This is the top sheet of a press's head, and also the way in for its cylinder. Quantity: 300 a year.

Take x from the centreline and y back from the cabinet's front. The roof lies between side sheets 507.6 mm apart. In front it meets the sloping frame behind the control panel, at y 259.8. Behind, a thin cover lies on the plane y 683.8 and needs backing along its upper edge; the side sheets' own rear flanges reach in to x ±230 there.

From above, through the roof, we fit or reach:
- the cylinder, 94 mm square, upright at x 0, y 340, with fittings out to x 90
- two guide bushes with 48 mm flanges, at x ±130, y 340
- a pressure switch's setting screw at x 11, y 421
- four 20 mm holes for lifting hooks, at x ±165, y 272 and 408, 296 mm below the roof's top

A removable cover, 366 x 180 mm and centred at y 360, closes this way in. Its M4 screws are at x ±174, y 305 and 415. Card dust settles on top.

The opening follows from what goes through it. The bushes' flanges reach x ±154, the cylinder begins at y 293, and the setting screw is at y 421. An opening of 330 x 150 mm, from y 285 to 435, clears them by 11, 8 and 14 mm. The front lifting holes lie 13 mm ahead of it, so their slings must lean back to pass: from a crane hook over y 340, 700 mm above the holes, they cross the roof at y 301, 16 mm inside the edge. Much longer slings would rub on it. The removable cover still overlaps its edge by 15 mm or more all round, which keeps dust out.

The roof carries no machine load, so it is 1.2 mm DC01, laser-cut, folded once and welded in. It is powder coated with the body.

The fold is a 25 mm flange turned down at the rear, with its face at y 683.8, to back the rear cover. It is 459 mm wide and so fits between the side sheets' flanges with 0.5 mm at each end.

Four 5.4 mm holes for press-in M4 nuts stand 9 mm outside the opening. The cover can then be unscrewed from above with nothing to hold inside, and the nuts are plugged during coating.

The part in build123d (millimetres):

```python
"""Roof."""

import math
from build123d import *

WIDTH, DEPTH = 510, 685
SKIN, BEND_R = 1.2, 1.2  # sheet of the skin and its inner bend radius
Z_KNEE = 1262
Z_TOP = 1517
Y_HEAD = 152
LEAN = 22.5  # of the panel, from upright
REAR_FLANGE = 25
SIN, COS = math.sin(math.radians(LEAN)), math.cos(math.radians(LEAN))
X_IN = WIDTH / 2 - SKIN  # inner face of a side
Y_BACK = DEPTH - SKIN  # the face that the rear covers lie on
Y_END = Y_BACK - SKIN - BEND_R  # where floor and roof end, before the sides' bend
Y_TOP = Y_HEAD + (Z_TOP - Z_KNEE) * SIN / COS
ACCESS_W, ACCESS_D, ACCESS_R = 330, 150, 8  # opening in the roof over the cylinder
Y_HATCH = 360
HATCH_HOLES = [(x, y) for x in (-174, 174) for y in (-55, 55)]
SKIN_GAP = 0.5
PANEL_T = 2
CLINCH = {4: (5.4, 7.9, 2), 5: (6.4, 8.7, 2), 6: (8.7, 11, 4)}  # hole, body, height
CUT = Mode.SUBTRACT
MIDDLE = [(0, 0)]


def block(x0, x1, y0, y1, z0, z1, mode=Mode.ADD):
    with Locations(((x0 + x1) / 2, (y0 + y1) / 2, (z0 + z1) / 2)):
        Box(abs(x1 - x0), abs(y1 - y0), abs(z1 - z0), mode=mode)


def slab(w, h, z0, z1, at=MIDDLE, r=0, on=Plane.XY, mode=Mode.ADD):
    """Rectangular pads or pockets with corner radius r, from z0 to z1 over the plane."""
    with BuildSketch(on.offset(z0)) as outline:
        with Locations(*at):
            RectangleRounded(w, h, r) if r else Rectangle(w, h)
    extrude(outline.sketch, amount=z1 - z0, dir=on.z_dir, mode=mode)


def boss(d, z0, z1, at=MIDDLE, on=Plane.XY, mode=Mode.ADD):
    with Locations(*[on.location * Pos(x, y, (z0 + z1) / 2) for x, y in at]):
        Cylinder(d / 2, abs(z1 - z0), mode=mode)


def drill(d, at=MIDDLE, z0=-2000, z1=2000, on=Plane.XY):
    boss(d, z0, z1, at, on, CUT)


def around(at, places):
    return [(at[0] + x, at[1] + y) for x, y in places]


def folded(points, t, r, on):
    """Section of a bent sheet: points run along one face, the metal lies to their left, r is the inner radius."""
    face = [Vector(*p) for p in points]
    ways = [(b - a).normalized() for a, b in zip(face, face[1:])]
    lefts = [Vector(-w.Y, w.X) for w in ways]
    other = [p + (a + b) * (t / (1 + a.dot(b))) for p, a, b in zip(face, lefts[:1] + lefts, lefts + lefts[-1:])]
    section = Face(Wire.make_polygon(face + other[::-1]))
    for k in range(1, len(face) - 1):
        radii = (r + t, r) if ways[k - 1].cross(ways[k]).Z > 0 else (r, r + t)
        for corner, radius in zip((face[k], other[k]), radii):
            section = section.fillet_2d(radius, [section.vertices().sort_by_distance(corner)[0]])
    return on * section


with BuildPart() as roof:
    block(-X_IN, X_IN, Y_TOP + PANEL_T / COS, Y_END, -SKIN, 0)
    extrude(folded([(Y_BACK, -REAR_FLANGE), (Y_BACK, 0), (Y_END - 10, 0)], SKIN, BEND_R, Plane.YZ), amount=WIDTH / 2 - REAR_FLANGE - SKIN_GAP, both=True)
    slab(ACCESS_W, ACCESS_D, -SKIN, 0, [(0, Y_HATCH)], r=ACCESS_R, mode=CUT)
    drill(CLINCH[4][0], around((0, Y_HATCH), HATCH_HOLES))

result = roof.part
```
